Design the lower body shell of a table-top drawing toy. Datum: body axis, z up from the table, front at −y.

- Below: a 72 mm foot pad, top at z 1.1.
- Works frame: four 6 mm bosses for 3 mm screws end at z 19.5, at (±27, −9.5) and (±20.5, 21.3).
- Cell: 18.6 × 68, along x at y 6, z 15.3.
- Charging board: underside z 19.5, holes for 2.2 mm screws at (±11.3, 39), micro-B socket facing back at z 22.4.
- Potentiometer: 16.5 mm body, seat at y 47.5, z 62, M7 bush, 2 mm panel, locating tab 0.9 × 2.4 at x −7.8, 15 mm knob.
- Head: its floor rests at z 82 over (±29.5, 28.5). Dome bosses for 3 × 30 screws start above it at z 101.5. Shell seam: z 74.5, radius 50.1. Behind the arm opening, the floor's skirt hangs inside the shell's mouth down to z 71.5, out to radius 47.9.
- Arm opening: forward of y 15.5, above z 63.5. Its trim fixes with 2.2 mm screws at (±36.8, −21.25), z 57.

The 0.5 kg robot falls 0.85 m. Stay within 115 mm across. 50,000 a year; tools have two side cores at most.

The shell has to locate five neighbours and carry the head, so I mould it in ABS with every seat built in. The wall is 1.6 mm at the mouth and thickens to about 3 at the lower crease.

Two hollow columns carry the head's floor. Their walls are 1.2 mm, and thin blades tie them to the shell. The screw heads seat at z 79.5, so a 30 mm screw bites 8 mm into the dome's boss. A short spigot on each column centres the floor.

Four wells let the frame's screws in from below. Cradle ribs hold the cell, and buttresses stand about 0.4 mm off its ends.

The round wall gets a flat inside for the potentiometer and a spot face outside, which leave a 2 mm panel. The port is recessed 12.5 × 9.5 mm for the plug's body.

The shallow waist is an undercut. Two half slides free it, and the rear one also forms the port and the knob's hole.

In the 0.85 m fall ABS cracks first at sharp inside corners, so the roots of columns, wells, posts and ribs are rounded: by up to 0.8 mm on the level floor, by up to 0.5 mm where the wall curves up, and by up to 0.35 mm beside the blades. A column and the nearest well stand only 1.5 mm apart, which is too little for 0.8 mm on both. The tool drawing asks for 0.5 mm at any of these roots that the model still leaves sharp; on the mould's core that is an outer edge, and easy to round.

The part in FreeCAD (millimetres):

```python
"""Base cup."""

import math
import FreeCAD as App
import Part
from FreeCAD import Vector

THIN = 1.6  # webs and inner parts
RIB = 1.2
FINE_DRAFT = 0.75  # bosses and bores
LONG_DRAFT = 0.6  # tall posts, polished along the pull
SHUT_DRAFT = 3  # where the mould's halves shut on each other
PLAY = 0.1  # a side, between pieces that slip together
FLOOR_ROOT_R, WALL_ROOT_R = 0.8, 0.5  # inside corners on the level floor, and on the wall that rises from it
BIG_CLEAR = 3.4
BIG_BOSS = 6
BIG_WELL = 6.6
SMALL_PILOT = 1.7
SMALL_BOSS = 4.5
SEAM_Z = 74.5
BOTTOM_Z = 1.1
PLINTH_R, PLINTH_Z = 36.5, 2.2
BELLY = [(43.5, 5.6), (48.2, 12.5), (50.6, 22)]  # radius and height
WAIST = [(51.3, 32), (50.5, 41), (51.1, 50)]  # lower crease, hollow, upper crease
BASE_TOP_R = 50.1
BASE_ROOM = [(34, 3.2), (42, 7.2), (46.2, 13.5), (47.8, 22), (48.1, 30)]
BASE_MOUTH_R = 48.5
SLOT_LOW, SLOT_END = 63.5, 15.5  # over the trim
SLOT_LOW_R = 9.5
TRIM_TAB_R, TRIM_TAB_ANGLE, TRIM_TAB_Z = 42.5, 60, 57
KNOB_Z = 62
KNOB_D = 15
POT_SEAT, POT_PANEL = 47.5, 2
WELLS, WELL_Z = [(-27, -9.5), (27, -9.5), (-20.5, 21.3), (20.5, 21.3)], 19.5
TIES, COLUMN_D, COLUMN_BORE, COLUMN_TOP, SPIGOT_D = [(-29.5, 28.5), (29.5, 28.5)], 8.5, 6.1, 2.5, 5.5  # two long screws tie cup, floor and dome together
FLOOR_Z = 82
SKIRT_Z = 71.5
BOARD_T = 1.6
CHARGER_FRONT = 19
CHARGER_SCREWS = [(-11.3, 39), (11.3, 39)]
USB_HOLE, USB_RECESS, USB_FLOOR = (8.6, 3.6), (12.5, 9.5), 48.6  # USB micro-B socket and its plug's body, 10.6 x 8.5 at most
CELL_D = 18.6
CELL_L = 68
CELL_Y = 6
CELL_Z = 15.3
CRADLE_X = 14
POT_D = 16.5
POT_BUSH = 7
POT_TAB_X = 7.8
POT_TAB = (0.9, 2.4, 1.5)


def polar(r, angle):
    return Vector(r * math.cos(math.radians(angle)), r * math.sin(math.radians(angle)), 0)


def lean(height, draft):
    return abs(height) * math.tan(math.radians(draft))


REARWARD = App.Rotation(Vector(-1, 0, 0), Vector(0, 0, 1), Vector(0, 1, 0))  # local z points to the rear
POT = App.Placement(Vector(0, POT_SEAT, KNOB_Z), REARWARD)
USB = App.Placement(Vector(0, 0, WELL_Z + BOARD_T + 1.3), REARWARD)
TIE_SEAT = FLOOR_Z - COLUMN_TOP
TRIM_TABS = [polar(TRIM_TAB_R, side * TRIM_TAB_ANGLE - 90) for side in (-1, 1)]


def taper(d, root, tip, draft=FINE_DRAFT):
    """A round post or hole along z, d across at its tip and wider at its root."""
    base, way = Vector(0, 0, root), Vector(0, 0, tip - root)
    if not draft:
        return Part.makeCylinder(d / 2, abs(tip - root), base, way)
    return Part.makeCone(d / 2 + lean(tip - root, draft), d / 2, abs(tip - root), base, way)


def oblong(length, width, radius, z):
    """A rectangle's outline with round corners, at height z."""
    corners = []
    for angle, sx, sy in ((0, 1, 1), (90, -1, 1), (180, -1, -1), (270, 1, -1)):
        centre = Vector(sx * (length / 2 - radius), sy * (width / 2 - radius), z)
        corners.append([centre + polar(radius, angle + turn) for turn in (0, 45, 90)])
    edges = []
    for corner, following in zip(corners, corners[1:] + corners[:1]):
        edges += [Part.Arc(*corner).toShape(), Part.makeLine(corner[2], following[0])]
    return Part.Wire(edges)


def pad(length, width, root, tip, draft, radius=0):
    """An oblong rib or pocket along z, to size at its root and narrower at its tip."""
    height, inset = abs(tip - root), lean(tip - root, draft)
    if radius:
        block = Part.makeLoft([oblong(length, width, radius, 0),
                               oblong(length - 2 * inset, width - 2 * inset, radius - inset, height)], True, True)
    else:
        x, y = length / 2, width / 2
        block = Part.makeWedge(-x, 0, -y, -y + inset, -x + inset, x, height, y, y - inset, x - inset)
        block = block.rotated(Vector(0, 0, 0), Vector(1, 0, 0), 90)  # a wedge narrows along y
    if tip < root:
        block = block.rotated(Vector(0, 0, 0), Vector(1, 0, 0), 180)
    return block.translated(Vector(0, 0, root))


def rib(a, b, root, tip, thick=RIB):
    """A drafted rib from a to b."""
    a, b = Vector(*a), Vector(*b)
    middle, run = (a + b) * 0.5, b - a
    wall = pad(math.hypot(run.x, run.y), thick + 2 * lean(tip - root, FINE_DRAFT), root, tip, FINE_DRAFT)
    wall = wall.rotated(Vector(0, 0, 0), Vector(0, 0, 1), math.degrees(math.atan2(run.y, run.x)))
    return wall.translated(Vector(middle.x, middle.y, 0))


def mouth_radius(z):
    return BASE_MOUTH_R + (BASE_ROOM[-1][0] - BASE_MOUTH_R) * (SEAM_Z - z) / (SEAM_Z - BASE_ROOM[-1][1])


def upright(points):
    """Points given by radius and height, on the XZ plane."""
    return [Vector(r, 0, z) for r, z in points]


def spline(points, start, end):
    """A smooth edge through points on the XZ plane, with its directions at both ends."""
    curve = Part.BSplineCurve()
    first, last = upright([start, end])
    curve.interpolate(Points=upright(points), InitialTangent=first, FinalTangent=last)
    return curve.toShape()


def turned(edges):
    return Part.Face(Part.Wire(edges)).revolve(Vector(0, 0, 0), Vector(0, 0, 1), 360)


def slot():
    """The lower half of the arms' slot across the body, over the trim."""
    start = SEAM_Z + 1
    foot = SLOT_END - lean(SLOT_LOW - start, SHUT_DRAFT)
    outline = [(-90, start), (SLOT_END, start), (foot, SLOT_LOW), (-90, SLOT_LOW), (-90, start)]
    block = Part.Face(Part.makePolygon([Vector(-90, y, z) for y, z in outline])).extrude(Vector(180, 0, 0))
    corner = [e for e in block.Edges if (e.CenterOfMass - Vector(0, foot, SLOT_LOW)).Length < 0.01]
    return block.makeFillet(SLOT_LOW_R, corner)


def base_room():
    """The room inside, carried on up past the columns' tops."""
    top = FLOOR_Z + 2
    walls = Part.makePolygon(upright([BASE_ROOM[-1], (mouth_radius(top), top), (0, top), (0, BASE_ROOM[0][1]), BASE_ROOM[0]]))
    return turned([spline(BASE_ROOM, (1, 0), (0.01, 1))] + walls.Edges)


def well_bore():
    return taper(BIG_WELL, BOTTOM_Z - 1, WELL_Z - THIN)


def column_bore():
    return taper(COLUMN_BORE, BOTTOM_Z - 1, TIE_SEAT, LONG_DRAFT)


def rear_openings():
    """The knob's spot face, the holes for the potentiometer's bush and locating tab, and the charging port."""
    pot = [taper(KNOB_D + 2.2, POT_PANEL + 3, POT_PANEL, 5), taper(POT_BUSH + 0.3, POT_PANEL, -0.5, 0),
           pad(POT_TAB[0] + 0.4, POT_TAB[1] + 0.4, POT_PANEL, -0.5, 0).translated(Vector(POT_TAB_X, 0, 0))]
    usb = [pad(*USB_RECESS, USB_FLOOR + 3, USB_FLOOR, 3, 2), pad(*USB_HOLE, USB_FLOOR, USB_FLOOR - 2, 0, 0.8)]
    return [s.transformed(POT.toMatrix()) for s in pot] + [s.transformed(USB.toMatrix()) for s in usb]


def beside(post, out, aside, z):
    """A spot at height z, so far out from a post's axis and to one side of it."""
    post = Vector(*post)
    spot = post + Vector(post).normalize() * out + Vector(-post.y, post.x, 0).normalize() * aside
    return spot.x, spot.y, z


def rounded(body, radius, *spots):
    """Round the inside corners that run past these spots, together or else singly, and by less where the full radius is too tight.

    A rounding that would spoil the body is left out, and the tool drawing's note covers that root."""
    every = body.Edges
    edges = []
    for spot in spots:
        point = Part.Vertex(*spot)
        edges.append(min(every, key=lambda e: e.distToShape(point)[0]))
    for r in (radius, 0.6 * radius):
        try:
            rounder = body.makeFillet(r, edges)
            if rounder.isValid() and abs(rounder.Volume / body.Volume - 1) < 0.01:
                return rounder
        except Exception:
            continue
    if len(spots) > 1:
        for spot in spots:
            body = rounded(body, radius, spot)
    return body


# The skin, with a core above the seam that the columns are left from
core_r, core_top = BASE_MOUTH_R - 1.5, FLOOR_Z + 1
skin = turned(
    Part.makePolygon(upright([WAIST[2], (BASE_TOP_R, SEAM_Z), (core_r, SEAM_Z), (core_r, core_top), (0, core_top),
                              (0, BOTTOM_Z), (PLINTH_R - 0.3, BOTTOM_Z), (PLINTH_R, PLINTH_Z)])).Edges
    + [spline([(PLINTH_R, PLINTH_Z)] + BELLY + [WAIST[0]], (1, 0.2), (0.03, 1)),
       Part.Arc(*upright(WAIST)).toShape()])

posts = [pad(30, 10 + 2 * lean(KNOB_Z - POT_D / 2 - CELL_Z, FINE_DRAFT), CELL_Z, KNOB_Z + POT_D / 2 + 0.5, FINE_DRAFT)
         .translated(Vector(0, POT_SEAT + 5, 0))]  # flat seat for the potentiometer
for well in WELLS:
    posts.append(taper(BIG_WELL + 2 * THIN - 0.4, BOTTOM_Z, WELL_Z + 1.2).translated(Vector(*well)))
for screw in CHARGER_SCREWS:
    posts.append(taper(SMALL_BOSS, BOTTOM_Z, WELL_Z).translated(Vector(*screw)))
posts.append(rib((-6, CHARGER_FRONT + 1.5), (6, CHARGER_FRONT + 1.5), BOTTOM_Z, WELL_Z))  # under the charging board
for side, tab in zip((-1, 1), TRIM_TABS):
    posts.append(rib((side * CRADLE_X, CELL_Y - 11), (side * CRADLE_X, CELL_Y + 11), BOTTOM_Z, CELL_Z - 3))  # the cell's cradle
    for y in (CELL_Y - 3, CELL_Y + 3):  # buttresses at its ends
        posts.append(rib((side * (CELL_L / 2 + 0.3), y), (side * BASE_TOP_R, y), BOTTOM_Z, CELL_Z - 1, 1))
    # a post for the trim, tied to the wall by a blade
    posts.append(taper(SMALL_BOSS, BOTTOM_Z, TRIM_TAB_Z, LONG_DRAFT).translated(tab))
    posts.append(rib(tab, tab * 1.2, BOTTOM_Z, TRIM_TAB_Z - 0.5, 1))
for tie in TIES:  # a hollow column that carries the head, tied to the wall by a blade
    tie = Vector(*tie)
    posts.append(taper(COLUMN_D, BOTTOM_Z, FLOOR_Z, LONG_DRAFT).translated(tie))
    posts.append(rib(tie, tie * 1.25, BOTTOM_Z, SKIRT_Z - 0.5, 1))
inside = base_room()
for post in posts:
    inside = inside.cut(post)

cup = skin.cut(inside).cut(slot())
for tie in TIES:
    cup = cup.fuse(taper(SPIGOT_D - 0.3, FLOOR_Z, FLOOR_Z + THIN, 5).translated(Vector(*tie)))
cup = cup.removeSplitter()
rims = [e for e in cup.Edges if abs(e.CenterOfMass.z - FLOOR_Z) < 0.01
        and isinstance(e.Curve, Part.Circle) and e.Curve.Radius > SPIGOT_D / 2 + 0.5]
cup = cup.makeChamfer(0.3, rims)  # clear of the round at the floor's skirt

holes = []
for tie in TIES:
    holes += [s.translated(Vector(*tie)) for s in (column_bore(), taper(BIG_CLEAR - 0.2, TIE_SEAT, FLOOR_Z + THIN))]
for well in WELLS:
    holes += [s.translated(Vector(*well)) for s in (
        well_bore(), taper(BIG_CLEAR, WELL_Z - THIN, WELL_Z), taper(BIG_BOSS + 2 * PLAY, WELL_Z + 2, WELL_Z, 8))]
for screw in CHARGER_SCREWS:
    holes.append(taper(SMALL_PILOT - 0.2, WELL_Z, WELL_Z - 13).translated(Vector(*screw)))
for tab in TRIM_TABS:
    holes.append(taper(SMALL_PILOT - 0.2, TRIM_TAB_Z, TRIM_TAB_Z - 13).translated(tab))
holes.append(Part.makeCylinder(CELL_D / 2, 2 * CRADLE_X + 4, Vector(-CRADLE_X - 2, CELL_Y, CELL_Z), Vector(1, 0, 0)))
holes += rear_openings()
for hole in holes:
    cup = cup.cut(hole)

# The roots are rounded last, so that no later cut runs through a rounding
body, level = cup, BASE_ROOM[0][1]
for post in CHARGER_SCREWS:
    body = rounded(body, WALL_ROOT_R, beside(post, -SMALL_BOSS / 2, 0, 5))
for post, d, top in [(tab, SMALL_BOSS, TRIM_TAB_Z - 0.5) for tab in TRIM_TABS] + [(Vector(*tie), COLUMN_D, SKIRT_Z - 0.5) for tie in TIES]:
    body = rounded(body, WALL_ROOT_R, beside(post, -d / 2, 0, 5))
    wall, half = mouth_radius(45) - post.Length, 0.5 + lean(top - 45, FINE_DRAFT)
    body = rounded(body, 0.7 * WALL_ROOT_R, beside(post, wall, half, 45), beside(post, wall, -half, 45),
                   beside(post, mouth_radius(top) - post.Length, 0, top), beside(post, d / 2, 0, top))  # round the blade, by less than at the foot that it runs into
for side in (-1, 1):
    for y in (CELL_Y - 3, CELL_Y + 3):  # the buttresses
        body = rounded(body, WALL_ROOT_R, (side * (CELL_L / 2 + 0.3), y, level), (side * 40, y - 0.8, 6), (side * 40, y + 0.8, 6),
                       (side * math.sqrt(BASE_ROOM[2][0] ** 2 - y**2), y, CELL_Z - 1))
    x = side * CRADLE_X
    body = rounded(body, FLOOR_ROOT_R, (x - RIB / 2, CELL_Y, level), (x + RIB / 2, CELL_Y, level), (x, CELL_Y - 11, level), (x, CELL_Y + 11, level))
y = CHARGER_FRONT + 1.5
body = rounded(body, FLOOR_ROOT_R, (0, y - RIB / 2, level), (0, y + RIB / 2, level), (-6, y, level), (6, y, level))
for well in WELLS:
    body = rounded(body, FLOOR_ROOT_R, beside(well, 0.2 - BIG_WELL / 2 - THIN, 0, level))

result = body
Part.show(result)
```
